A finger-operated lever keeps a multirotor's raised arm from dropping, and 1,600 are needed a year for outdoor use at 0 to 40 °C. It turns flat on a 2 mm deck about a shoulder screw (3.98 mm shoulder, 6 mm long including the deck, 7 mm head) and must catch a lug that stands 3.5 mm above the deck, 6 mm wide, from 14 to 18 mm outward of the pivot, and pulls outward with 90 N in a hard landing. Inward of the pivot, a 2.5 mm sprung ball rises through the deck at 9 mm, up to 0.75 mm above it, to mark the shut position, and a 3.4 mm wide arc slot at 14.5 mm is there to limit the swing to 38°, anticlockwise from shut as seen from above.

At 1,600 a year a lever with a groove, a detent and a stop peg is cheapest in one moulding, so it is PA6-GF30 from a two-plate mould, with 1° of draft.

The groove runs on an arc from 13 to 18.35 mm round the pivot. Its outer wall clears the lug's corners by 0.1 mm at the deck and, because of the draft, by 0.05 mm near their top, and a flared mouth leads the lug in. The loose bore adds 0.16 mm, so the lug can move some 0.2 mm before the lever holds it. That is about 2 mm at the motor, 350 mm out on an arm whose hinge lies 33 mm below the lug's top. In flight the rotor's lift presses the arm against its stop and takes up this play; at rest the arm can rattle. The groove is 5 mm deep in a 9 mm lever. The 4 mm roof above it bends under 90 N acting some 5 mm lower: 90 × 5.25 / 23, about 21 MPa, plus 3 MPa of pull. Sharp corners where this roof meets the groove's walls could about treble the stress, to some 70 MPa, too near the 100 MPa or so that moist PA6-GF30 bears. So both corners are rounded to 1 mm, which raises the stress only about 1.5 times, to some 36 MPa. The flared mouth has the same rounding, under a roof 0.2 mm lower. The lug's top stays 0.5 mm below the groove's rounding and 0.3 mm below the mouth's.

The floor under the screw head is 3.8 mm in a 4 mm space, and the bore is 4.3 mm, so the lever floats and takes up moulding scatter. A conical dimple receives the ball, and a 3 mm peg runs in the deck's slot. Two pockets from below thin the heavy places.

The part in FreeCAD (millimetres):

```python
"""Latch."""

import math
import FreeCAD as App
import Part
from FreeCAD import Vector

Z = Vector(0, 0, 1)
DRAFT = 1


def four(x, y):
    return [(x, y), (-x, y), (-x, -y), (x, -y)]


def mirrored(half):
    """A whole outline from the corners on its +y side."""
    return [*half, *((p[0], -p[1], *p[2:]) for p in reversed(half) if p[1])]


PLATE_T = 2
LATCH_H = 9
LATCH_FLOOR = 3.8
LATCH_TAIL = -17
DETENT_R = 9
DETENT_DEPTH = 0.5
PEG_R = 14.5
PEG_D = 3
BALL_D = 2.5
LATCH_BORE = 4.3
GROOVE_R, GROOVE_H, GROOVE_ROUND = (13, 18.35), 5, 1  # rounded where the roof is in tension
MOUTH_AT, MOUTH_H = (19, 5.2), 4.8


def rounding(before, corner, after, inset=0):
    """Start, middle and end of the arc that rounds a corner; a sharp corner is its one point."""
    p = Vector(corner[0], corner[1], 0)
    if len(corner) < 3 or not corner[2]:
        return [p]
    u, v = ((Vector(q[0], q[1], 0) - p).normalize() for q in (before, after))
    half, r = u.getAngle(v) / 2, corner[2]
    middle = (u + v).normalize()
    # an inset tightens the outer corners and widens the inner ones
    shift = inset if v.cross(u).z > 0 else -inset
    p = p + middle * (shift / math.sin(half))
    r -= shift
    return [p + u * (r / math.tan(half)), p + middle * (r / math.sin(half) - r), p + v * (r / math.tan(half))]


def outline(corners, inset=0):
    """A wire in XY through corners (u, v), or (u, v, radius) where they are rounded.

    The inset is for counterclockwise outlines with all corners rounded.
    """
    bends = [rounding(corners[k - 1], c, corners[(k + 1) % len(corners)], inset) for k, c in enumerate(corners)]
    edges = []
    for last, bend in zip([bends[-1], *bends], bends):
        edges.append(Part.LineSegment(last[-1], bend[0]).toShape())
        if len(bend) == 3:
            edges.append(Part.Arc(*bend).toShape())
    return Part.Wire(edges)


def upright(angle=0, origin=Vector(0, 0, 0)):
    """The XZ plane, turned about Z."""
    return App.Placement(origin, App.Rotation(Z, angle) * App.Rotation(Vector(1, 0, 0), 90))


def slab(corners, plane, thickness, both=False):
    start = -thickness if both else 0
    face = Part.Face(outline(corners)).translated(Vector(0, 0, start))
    return face.extrude(Vector(0, 0, thickness - start)).transformed(plane.toMatrix())


def drafted(corners, height):
    """A slab up from XY that narrows by the draft."""
    top = outline(corners, height * math.tan(math.radians(DRAFT)))
    top.translate(Vector(0, 0, height))
    return Part.makeLoft([outline(corners), top], True, True)


def rectangle(w, h, r, x=0, y=0):
    return [(x + u, y + v, r) for u, v in four(w / 2, h / 2)]


def latch_form():
    """The lever before it is cored."""
    form = drafted(mirrored([(29, 4.8, 2), (13, 4.2, 30), (0, 5.7, 20), (LATCH_TAIL, 4.4, 2)]), LATCH_H)
    form = form.cut(slab([(LATCH_TAIL, 3), (-9, 4.2), (-5, LATCH_H), (-5, LATCH_H + 1), (LATCH_TAIL, LATCH_H + 1)],
                         upright(), 7, both=True))
    form = form.cut(slab([(30, 6), (30, LATCH_H + 1), (25, LATCH_H + 1)], upright(), 7, both=True))
    return form.cut(Part.makeCone(3.7, 3.8, LATCH_H - LATCH_FLOOR, Vector(0, 0, LATCH_FLOOR)))


def make_latch():
    part, dimple = latch_form(), DETENT_DEPTH + (math.sqrt(2) - 1) * BALL_D / 2
    groove = [(GROOVE_R[0], 0), (GROOVE_R[1], 0), (GROOVE_R[1] - 0.08, GROOVE_H, GROOVE_ROUND),
              (GROOVE_R[0] + 0.08, GROOVE_H, GROOVE_ROUND)]
    profile = Part.Face(outline(groove)).transformed(upright(-45).toMatrix())
    part = part.cut(profile.revolve(Vector(0, 0, 0), Z, 90))
    for x, length, depth in ((8.5, 5, 6.5), (24, 5, 5.5)):
        part = part.cut(drafted(rectangle(length, 4, 1, x), depth))
    mouth = [(-3, 0), (0, 0), (-0.08, MOUTH_H, GROOVE_ROUND), (-3, MOUTH_H)]
    for side in (1, -1):  # each flare is cut along its outer wall
        plane = upright(math.degrees(math.atan2(-side, 2)), Vector(MOUTH_AT[0], side * MOUTH_AT[1], 0))
        part = part.cut(slab(mouth, plane, 2.2, both=True))
    part = part.cut(Part.makeCylinder(LATCH_BORE / 2, LATCH_FLOOR))
    part = part.cut(Part.makeCone(dimple, 0, dimple, Vector(-DETENT_R, 0, 0)))
    # the ramp that the ball holds the open lever by
    part = part.cut(slab([(4, 0), (6, 0), (6, 2)], upright(90, Vector(-DETENT_R - 1, 0, 0)), 6))
    peg = Part.makeCone(PEG_D / 2, PEG_D / 2 - 0.03, PLATE_T - 0.1, Vector(-PEG_R, 0, 0), -Z)
    return part.fuse(peg).removeSplitter()


result = make_latch()
Part.show(result)
```
